A robot's 26 kg battery box slides into its bay from the rear and has to be guided below and above, on both sides. One design should serve all four places.

- Datum: the bay's middle. Side walls at ±168, floor at −67, roof at +67.
- The box is 298 wide. Its underside runs at −60 and its top at +58.5.
- Along the hull, counted from the front axle, the bay is free from 378, where the box's rubber stops end, to its mouth at 730.
- M4 threads in floor and roof: ±137.5 from the middle, at 430, 556 and 682 along the hull.
- Weld beads of up to 7 mm fill the corners between floor and walls.
- The box is pushed in by gloved hands, often at a slant, with grit about. If the robot falls on its side, the walls must take the box's load.
- 160 a year.

The box must slide dry and bear sideways on the wall, so I mill the rail from HDPE bar, 40 × 20 mm and 346 long. A ledge 7 mm high puts the box's underside at −60; used upside down under the roof, it leaves 1.5 mm of play above.

The upright beside the ledge is 17.5 mm wide. It gives the box 1 mm of play and stands 0.5 mm off the wall, so a side shock passes straight through it.

At each end the ledge ramps down to 1 mm over 30 mm. Inside that, the upright flares 8 mm over another 30 mm, so a slanting box finds its way. Both ends are alike, which lets one piece fit all four places.

An 8 × 8 mm relief along the outer lower edge clears the weld. The three M4 screws are countersunk in the ledge, out of the box's path.

The part in CadQuery (millimetres):

```python
"""Battery rail. Symmetric end to end; the box slides in its rebate, and side shocks go through it into the wall.

Drawn as it lies on the floor. Origin: on the floor at the rail's inner edge, midway along it,
which is 127.5 from the bay's middle and 556 along the hull; x points to the wall, z up.
"""

import cadquery as cq

CLEAR = {3: 3.4, 4: 4.5, 5: 5.5, 6: 6.6, 8: 9, 10: 11}
HULL_R = 67
BOX_HALF = 149
BOX_Z = (-60, 58.5)
BOX_PLAY = 1
WELD_ROOM = 8
RAIL_X, RAIL_Y, RAIL_SIZE, RAIL_SCREWS_Y = 127.5, (383, 729), (40, 20), (430, 556, 682)
RAIL_RAMP, RAIL_FLARE = (30, 1), (30, 8)  # length and height at the tip; length and opening
RAIL_HOLE_X = RAIL_X + 10


def middle(pair):
    return (pair[0] + pair[1]) / 2


def span(pair):
    return pair[1] - pair[0]


def countersunk(body, places, m, z):
    """For ISO 10642."""
    top = cq.Workplane("XY", origin=(0, 0, z))
    return body.copyWorkplane(top).pushPoints(places).cskHole(CLEAR[m], 2 * 1.12 * m, 90)


def rail_rebate():
    """Where the box slides, seen from above: it flares at both ends, and the ramps lie beyond the flares."""
    wall, ramp_y = BOX_HALF + BOX_PLAY - RAIL_X, span(RAIL_Y) / 2 - RAIL_RAMP[0]
    return [(wall, ramp_y - RAIL_FLARE[0]), (wall + RAIL_FLARE[1], ramp_y), (2 * RAIL_SIZE[0], ramp_y), (2 * RAIL_SIZE[0], span(RAIL_Y)), (-RAIL_SIZE[0], span(RAIL_Y))]


(width, height), half, ledge, rebate = RAIL_SIZE, span(RAIL_Y) / 2, BOX_Z[0] + HULL_R, rail_rebate()

slide = (
    cq.Workplane("XY", origin=(0, 0, ledge))
    .polyline(rebate + [(x, -y) for x, y in rebate[::-1]])
    .close()
    .extrude(height)
)
ramp = (
    cq.Workplane("YZ")
    .polyline([(half - RAIL_RAMP[0], ledge), (half, RAIL_RAMP[1]), (half, ledge)])
    .close()
    .extrude(width)
)
weld_room = cq.Workplane("XY", origin=(width - WELD_ROOM, 0, 0)).box(
    WELD_ROOM, span(RAIL_Y), WELD_ROOM, centered=(False, True, False)
)

rail = (
    cq.Workplane("XY")
    .box(width, span(RAIL_Y), height, centered=(False, True, False))
    .cut(slide)
    .cut(ramp)
    .cut(ramp.mirror("XZ"))
    .cut(weld_room)
)
rail = countersunk(rail, [(RAIL_HOLE_X - RAIL_X, y - middle(RAIL_Y)) for y in RAIL_SCREWS_Y], 4, ledge)

result = rail
```
